This base joins the head of an upright linear axis to a gantry's carriage, in a dry hall; 400 are needed a year. From its centre, x across and y along the stroke, the carriage has M8 threads at (±55, ±93) and 6 mm dowels at (±75, ±93), and offers a flat face of 190 x 225 mm. On the other side stand two 10 mm walls at x = ±43, each held by M5 screws at y = ±20 and ±60; the +x wall is located by 4 mm dowels at y = ±40. Two guide blocks, 34 mm wide with steel bodies 40 mm long, sit at y = ±47 with M4 threads on 26 x 26 mm; their seats lie 1.5 mm above the walls' feet and must line up with each other. The thrust reaches 900 N along y, 57 mm above the carriage.

The two guide blocks must share one straight, flat seat, so stiffness comes first. I mill the flange from S235 plate, three times as stiff as aluminium at the same thickness, and zinc plate it. It is 170 x 202 x 12 mm, which leaves at least 8 mm from the outer dowels' centres to the edge.

A pad 3 mm high and 136 mm long carries both steel bodies. A seat 1.5 mm deep and 34.1 mm wide is cut along it in one set-up. The blocks are pushed against its +x flank, and the 0.1 mm of play lies on the other side.

Screws for walls and guide blocks enter from below in counterbores, so the carriage meets a flat face. The M8 screws enter from above and keep 3.5 mm of steel under their heads. That is ample: 900 N × 57 mm over 186 mm loads a pair with 276 N. Only the +x wall gets dowel holes.

Only two of the carriage's four dowels locate the flange. Four round 6 H7 holes would leave a 6 mm dowel 0.012 mm of play at most, less than the 0.02 mm by which hole centres commonly stray, so the flange could jam. The holes at (75, -93) and (-75, 93) are therefore 6.5 mm, and the one at (75, 93) is a slot 6 H7 wide and 6.5 mm long along y. The round 6 H7 hole at (-75, -93) places the flange, and the slot only keeps it from turning.

CAD program (build123d, mm):

```python
"""Flange."""

from build123d import *

CLEARANCE = {3: 3.4, 4: 4.5, 5: 5.5, 8: 9, 12: 13.5}
COUNTERBORE = {3: 6.5, 4: 8, 5: 9.5, 8: 14, 12: 20}
SINK = {3: 3.3, 4: 4.5, 5: 5.5, 8: 8.5, 12: 13}  # depth of the counterbore
REAM_STOCK, REAM_RUN_OUT = 0.2, 1
EDGE = 0.4  # broken edges
TIGHT = 0.02
DOWEL = 4
DOWEL_IN = 6  # so much of a dowel is pressed in
PLATE = 10  # thickness of the two walls
FLANGE_W, FLANGE_L, FLANGE_T = 170, 202, 12  # the outline is centred on the origin
MOUNT_X, MOUNT_PIN_X, MOUNT_Y = 55, 75, 93  # M8 screws and 6 mm dowels of the gantry's carriage
MOUNT_PIN, MOUNT_PIN_MOUTH = 6, 7.6  # the round hole and the slot's width are H7
MOUNT_PIN_FREE = 6.5  # the two holes that don't locate, and the slot's length
PAD_W, PAD_L, PAD_H, GUIDE_SINK = 42, 136, 3, 6  # raised pad that seats the guide blocks
HEAD_W = 96
WALL_X = (HEAD_W - PLATE) / 2
WALL_SCREW_Y, WALL_MID_SCREW_Y = 60, 20
FOOT_DOWEL_Y = 40
GUIDE_SEAT, GUIDE_PLAY, GUIDE_LEAD = 1.5, 0.1, 0.3  # rail and blocks lie in milled seats, against the +x flank
CARRIAGE_W = 34
CARRIAGE_HOLES = 26
CARRIAGE_Y = 47
Z = Vector(0, 0, 1)
BOTH = (-1, 1)
ON_FLOOR = (Align.CENTER, Align.CENTER, Align.MIN)


def corners(x, y, z):
    return [(i * x, j * y, z) for i in BOTH for j in BOTH]


FOOT_YS = (-WALL_SCREW_Y, -WALL_MID_SCREW_Y, WALL_MID_SCREW_Y, WALL_SCREW_Y)
FLANGE_MOUNTS = corners(MOUNT_X, MOUNT_Y, FLANGE_T)
FLANGE_PIN, *FLANGE_FREE_PINS, FLANGE_PIN_SLOT = corners(MOUNT_PIN_X, MOUNT_Y, FLANGE_T)  # the first places the flange, the last keeps it from turning
FLANGE_DOWELS = [(WALL_X, s * FOOT_DOWEL_Y, FLANGE_T) for s in BOTH]
FLANGE_WALL_SCREWS = [(s * WALL_X, y, 0) for s in BOTH for y in FOOT_YS]
FLANGE_GUIDE_SCREWS = [(x, y + s * CARRIAGE_Y, 0) for s in BOTH for x, y, _ in corners(CARRIAGE_HOLES / 2, CARRIAGE_HOLES / 2, 0)]


def on_face(normal, points):
    return Locations(*[Plane(origin=point, z_dir=normal) for point in points])


def reamed_hole(d, depth, blind=True):
    CounterSinkHole(d / 2, d / 2 + EDGE, depth, counter_sink_angle=90)
    if blind:
        Hole((round(d) - REAM_STOCK) / 2, depth + REAM_RUN_OUT)


def screw_seat(d, through, sink=None):
    CounterBoreHole(CLEARANCE[d] / 2, COUNTERBORE[d] / 2, sink or SINK[d], through)


def seat_flanks(width):
    """x of the two flanks of a seat for the rail or the guide blocks; the second is the datum."""
    return -width / 2 - GUIDE_PLAY, width / 2


def guide_seat(width, mouth, inward):
    """The section of such a seat, sunk from z = mouth upward (1) or downward (-1)."""
    left, right = seat_flanks(width)
    lead, floor = mouth + inward * GUIDE_LEAD, mouth + inward * GUIDE_SEAT
    with BuildSketch(Plane.XZ) as seat:
        Polygon((left - GUIDE_LEAD, mouth), (left, lead), (left, floor), (right, floor), (right, lead), (right + GUIDE_LEAD, mouth), align=None)
    return seat.sketch


def rims(part, axis):
    """The outlines of the two faces that lie furthest apart along the axis."""
    faces = part.faces().filter_by(axis).group_by(axis)
    return [edge for face in (*faces[0], *faces[-1]) for edge in face.outer_wire().edges()]


with BuildPart() as flange:
    Box(FLANGE_W, FLANGE_L, FLANGE_T, align=ON_FLOOR)
    chamfer(rims(flange, Axis.Z), EDGE)
    with Locations((0, 0, FLANGE_T)):
        Box(PAD_W, PAD_L, PAD_H, align=ON_FLOOR)
    extrude(guide_seat(CARRIAGE_W, FLANGE_T + PAD_H, -1), amount=PAD_L / 2, both=True, mode=Mode.SUBTRACT)
    with on_face(Z, FLANGE_MOUNTS):
        screw_seat(8, FLANGE_T)
    with on_face(Z, [FLANGE_PIN]):
        CounterSinkHole(MOUNT_PIN / 2, MOUNT_PIN_MOUTH / 2, FLANGE_T, counter_sink_angle=90)
    with on_face(Z, FLANGE_FREE_PINS):
        CounterSinkHole(MOUNT_PIN_FREE / 2, MOUNT_PIN_MOUTH / 2, FLANGE_T, counter_sink_angle=90)
    with on_face(Z, [FLANGE_PIN_SLOT]):  # drilled first, then milled to a slot along y
        CounterSinkHole((MOUNT_PIN - REAM_STOCK) / 2, MOUNT_PIN_MOUTH / 2, FLANGE_T, counter_sink_angle=90)
    with BuildSketch():
        with Locations(FLANGE_PIN_SLOT[:2]):
            SlotOverall(MOUNT_PIN_FREE, MOUNT_PIN, rotation=90)
    extrude(amount=FLANGE_T, mode=Mode.SUBTRACT)
    with on_face(Z, FLANGE_DOWELS):
        reamed_hole(DOWEL - TIGHT, DOWEL_IN)
    with on_face(-Z, FLANGE_WALL_SCREWS):
        screw_seat(5, FLANGE_T)
    with on_face(-Z, FLANGE_GUIDE_SCREWS):
        screw_seat(4, FLANGE_T + PAD_H, GUIDE_SINK)

result = flange.part
```
